The hand lever of a 600 V breaker comes out through a slot in the case, and must keep that slot covered against arc gas wherever it stands. Measured as radii from its pivot, it sits on a steel yoke whose flat top, 14 mm long in the direction of swing and 1.5 mm thick, lies at 46.5 mm with its corners at 47 mm, under a curved roof at 50 mm that is 29 mm wide. The slot in that roof is 16 mm wide and ends 21° to one side and 23° to the other, which stops the lever at 13° (on) and 15° (reset), and a sliding plate with a window of 15.8 × 14.6 mm, its outer face at 64.4 mm, drives the lever with about 40 N; 3,000 a year.

Handle and shield are one compression moulding in BMC, because the shield's inner side faces the arcs and must not melt.

The shield is a curved plate between radii of 47.5 and 49.5 mm, which leaves 0.5 mm to the yoke's corners and to the roof. It reaches 36.5° to each side. With the lever at 15° it still covers 36.5 − 15 = 21.5°, just past the slot's end at 21°, so a shield 1 mm shorter at each end would open a gap. At 28 mm wide it cannot pass the 16 mm slot, and this also keeps the lever in the case.

The handle is 15 × 14 mm at its root, to fill the slider's window. It ends at 71.7 mm. Leaning 15° that is 71.7 × cos 15° = 69.3 mm, still 4.9 mm beyond the slider's plate. An 8 mm bore from below avoids a thick lump that would cure slowly.

Underneath, a groove 3 mm deep grips the yoke's 14 mm top with 0.04 mm of interference a side.

The model, in build123d:

```python
"""Toggle."""

from build123d import *

DRAFT = 0.5
PRESS = 0.04
CENTRE_HALF = 15.5
YOKE_TOP = 46.5
YOKE_W = 14
TOGGLE_W, TOGGLE_T, TOGGLE_ROOT, TOGGLE_TIP = 15, 14, 48, 71.7
SHIELD_R = (47.5, 49.5)
SHIELD_HALF = (14, 29.5)
SHIELD_FOOT = 30


def outline(*corners):
    """A polygon; a corner (u, v, radius) is rounded."""
    if sum(a[0] * b[1] - a[1] * b[0] for a, b in zip(corners, corners[1:] + corners[:1])) < 0:
        corners = corners[::-1]
    with BuildSketch() as sketch:
        Polygon(*[corner[:2] for corner in corners], align=None)
        for u, v, *radius in corners:
            if radius and radius[0]:
                fillet(sketch.vertices().sort_by_distance((u, v, 0))[0], radius[0])
    return sketch.sketch


def rect(u0, u1, v0, v1, radius=0):
    return outline((u0, v0, radius), (u1, v0, radius), (u1, v1, radius), (u0, v1, radius))


def discs(d, *centres):
    with BuildSketch() as sketch:
        with Locations(*(centres or [(0, 0)])):
            Circle(d / 2)
    return sketch.sketch


def pad(sketch, start, end, on=Plane.XY, draft=0, mode=Mode.ADD):
    """Extrudes a sketch between two coordinates of the axis square to its plane; draft narrows it toward the end."""
    if on == Plane.XZ:
        start, end = -start, -end
    prism = extrude(sketch, abs(end - start), taper=draft, mode=Mode.PRIVATE)
    add(on.offset(start).location * (prism if end > start else prism.mirror(Plane.XY)), mode=mode)


def cut(sketch, start, end, on=Plane.XY, draft=0):
    pad(sketch, start, end, on, draft, Mode.SUBTRACT)


def trim(sketch, start, end, on=Plane.XY, draft=0):
    pad(sketch, start, end, on, draft, Mode.INTERSECT)


def shield_outline():
    x, y = SHIELD_HALF
    return rect(-x, x, -y, y)


seat = YOKE_W / 2
with BuildPart() as toggle:
    pad(discs(2 * SHIELD_R[1]) - discs(2 * SHIELD_R[0]), -CENTRE_HALF, CENTRE_HALF, Plane.YZ)
    trim(shield_outline(), SHIELD_FOOT, SHIELD_R[1] + 1, draft=DRAFT)
    pad(rect(-7, 7, -seat - 3, seat + 3), TOGGLE_ROOT, YOKE_TOP - 3, draft=DRAFT)
    pad(rect(-TOGGLE_W / 2, TOGGLE_W / 2, -TOGGLE_T / 2, TOGGLE_T / 2), TOGGLE_ROOT, TOGGLE_TIP, draft=DRAFT)
    fillet(toggle.edges().filter_by(Axis.X).group_by(Axis.Z)[-1], TOGGLE_T / 2 - 1)
    cut(rect(-8, 8, PRESS - seat, seat - PRESS), YOKE_TOP - 3, YOKE_TOP)
    cut(discs(8), YOKE_TOP, TOGGLE_TIP - 6, draft=DRAFT)

result = toggle.part
```
